- Closes the outer end of a drone arm, so that rain and grit stay out of the block that carries the motors.
- The block is 6061 aluminium. Its end face is 56 mm wide and 176 mm high, waisted to 25 mm at mid-height. Its openings are two bores of 49.4 mm, 110 mm apart, joined by a slot 20 mm wide.
- From the centre of that face, M4 threads 8 mm deep lie at 20 mm right and 81 mm up, and at 20 mm left and 81 mm down.
- Motor feet lie flat on the block's top and bottom, 88 mm from the centre, and overhang the end by 2 mm. Nothing may stand higher than those faces.
- No load but airflow and vibration.
- Yearly need: 400.

With no load to speak of, a flat plate is enough. It is laser-cut from 2 mm 6061-T6, the block's own alloy, so plate and block form no galvanic pair in the wet. It needs no tool and no bend.

The outline repeats the block's end: two round lobes, a 25 mm waist and square ends that stop flush at 88 mm. It therefore covers both bores and the slot, yet stays out of the plane of the motor feet. At 2 mm it also ends level with their overhang.

Two 4.5 mm holes match the threads. They lie at opposite corners, so two screws hold both ends of the plate down. An M4 × 8 screw keeps 6 mm in the block.

CAD program (OpenSCAD, mm):

```openscad
// End cap.

$fn = 96;

CLEAR = 4.5;  // M4
TUBE_Z = 55;
HALF_HEIGHT = 88;
TIP_RING_R = 28;
WEB_WIDTH = 25;
WEB_BLEND = 10;
PAD_CORNER = 3;
END_CAP_T = 2;
END_CAP_SCREWS = [[20, 81], [-20, -81]];

eps = 0.01;

// Two full discs of radius ring, joined by a web; each disc runs on to a square end.
module twin_outline(ring) {
    offset(r = -WEB_BLEND) offset(delta = WEB_BLEND) {
        for (end = [0, 1])
            mirror([0, end])
                hull() {
                    translate([0, TUBE_Z])
                        circle(ring);
                    for (side = [-1, 1])
                        translate([side * (ring - PAD_CORNER), HALF_HEIGHT - PAD_CORNER])
                            circle(PAD_CORNER);
                }
        square([WEB_WIDTH, 2 * TUBE_Z], center = true);
    }
}

difference() {
    linear_extrude(END_CAP_T)
        twin_outline(TIP_RING_R);
    for (p = END_CAP_SCREWS)
        translate([p[0], p[1], -eps])
            cylinder(d = CLEAR, h = END_CAP_T + 2 * eps);
}
```
